Each blade of a robotic mower swings on its own screw, which the owner undoes to change the blade. Three blades a mower make 90,000 screws a year. The blade is 0.6 mm thick with a 7.1 mm hole, and must swing freely even with dirt round it. Above it is a brass M4 insert, 5.6 mm across and about 7 mm deep, flush with the underside of a plastic disc. The disc turns at 2,800 rpm, so the blade pulls sideways with about 18 N, and with sharp knocks when it meets stones. Skids slide over the ground 6.3 mm below the disc's face, and the screw must stay above them.

If the screw clamped the blade, it could not fold back. So a shoulder seats on the insert and leaves the blade loose. It is 6.8 mm across and 1.4 mm long, which gives 0.3 mm of play in the hole and 0.8 mm along the axis, enough for dirt to work out.

The head is 10.4 mm across, 1.6 mm wider than the hole on each side, so a worn blade can't slip over it. It is 3 mm thick and ends 4.4 mm below the disc, 1.9 mm above the skids' level. A 3 mm hexagon socket, 2.2 mm deep, takes a common key.

The threaded end is 6.6 mm long and uses most of the insert. Head and shoulder hold about 280 mm³, or some 8 diameters of the 3.5 mm wire that suits the thread, and two blows gather only about 4.5. So a multi-station cold former starts from 4.5 mm wire, squeezes one end down for the thread and upsets the rest without waste. The thread is rolled; the model still has a plain cylinder in its place. Boron steel, hardened to about 30 HRC, takes the knocks without turning brittle. Zinc plating protects it. Knocks could work a bare thread loose and throw the blade, so the thread gets a nylon locking patch, which grips in the insert; it goes on after plating. The patch wears when the screw is undone, so each new blade gets a new screw.

The part in build123d (millimetres):

```python
"""Blade screw. An M4 shoulder screw; z = 0 is the shoulder's face on the disc."""

from math import atan2, copysign, cos, radians, sin, tan
from build123d import *

CUT = Mode.SUBTRACT


def outline(corners, inset=0.0, z=0.0):
    """A closed wire through the corners, moved inward by inset; its radii stay concentric."""
    spots = [(Vector(c[0], c[1], z), c[2] if len(c) > 2 else 0) for c in corners]
    if sum(a.cross(b).Z for (a, _), (b, _) in zip(spots, spots[1:] + spots[:1])) < 0:
        spots.reverse()
    bends = []
    for (a, _), (b, radius), (c, _) in zip(spots[-1:] + spots[:-1], spots, spots[1:] + spots[:1]):
        u, v = (b - a).normalized(), (c - b).normalized()
        turn = atan2(u.cross(v).Z, u.dot(v))
        b = b + Vector(-u.Y - v.Y, u.X + v.X) * (inset / (1 + u.dot(v)))
        r = max(radius - copysign(1, turn) * inset, 0.4) if radius else 0
        run = r * abs(tan(turn / 2))
        bends.append((b - u * run, b + (v - u).normalized() * (r / cos(turn / 2) - r) if r else None, b + v * run))
    edges = []
    for (start, middle, end), (onward, _, _) in zip(bends, bends[1:] + bends[:1]):
        edges += [Edge.make_three_point_arc(start, middle, end)] if middle is not None else []
        edges.append(Edge.make_line(end, onward))
    return Wire(edges)


def prism(corners, z0, z1, inset=0.0, draft=0.0, datum=None, plane=Plane.XY):
    """An outline extruded from z0 to z1 of the plane. It has its size at datum (z0), and narrows toward +z by draft."""
    lean = lambda z: inset + (z - (z0 if datum is None else datum)) * tan(radians(draft))
    if not draft:
        return Solid.extrude(Face(outline(corners, inset, z0)), (0, 0, z1 - z0)).transform_shape(plane.reverse_transform)
    return Solid.make_loft([outline(corners, lean(z), z) for z in (z0, z1)], ruled=True).transform_shape(plane.reverse_transform)


def axial(points):
    """The section (radius, z) of a round piece, to be revolved about z."""
    return Plane.XZ * Face(outline(points))


def polar(radius, count, start=0.0, x=0.0, y=0.0):
    return [(x + radius * cos(radians(start + 360 * k / count)), y + radius * sin(radians(start + 360 * k / count))) for k in range(count)]


BLADE_HOLE_R = 3.55
SCREW_HEAD, SCREW_LONG, SCREW_KEY = [(0, -4.4), (4.6, -4.4), (5.2, -3.8), (5.2, -1.4), (BLADE_HOLE_R - 0.15, -1.4), (BLADE_HOLE_R - 0.15, 0)], 6.6, (3, 2.2)  # SCREW_KEY: across flats, and depth


def hexagon(flats, z0, z1):
    return prism(polar(flats / 2 / cos(radians(30)), 6), z0, z1)


with BuildPart() as screw:
    revolve(axial([*SCREW_HEAD, (2, 0), (2, SCREW_LONG - 0.4), (1.6, SCREW_LONG), (0, SCREW_LONG)]), Axis.Z)  # the M4 thread gets a nylon locking patch after plating
    add(hexagon(SCREW_KEY[0], SCREW_HEAD[0][1] - 1, SCREW_HEAD[0][1] + SCREW_KEY[1]), mode=CUT)

result = screw.part
```
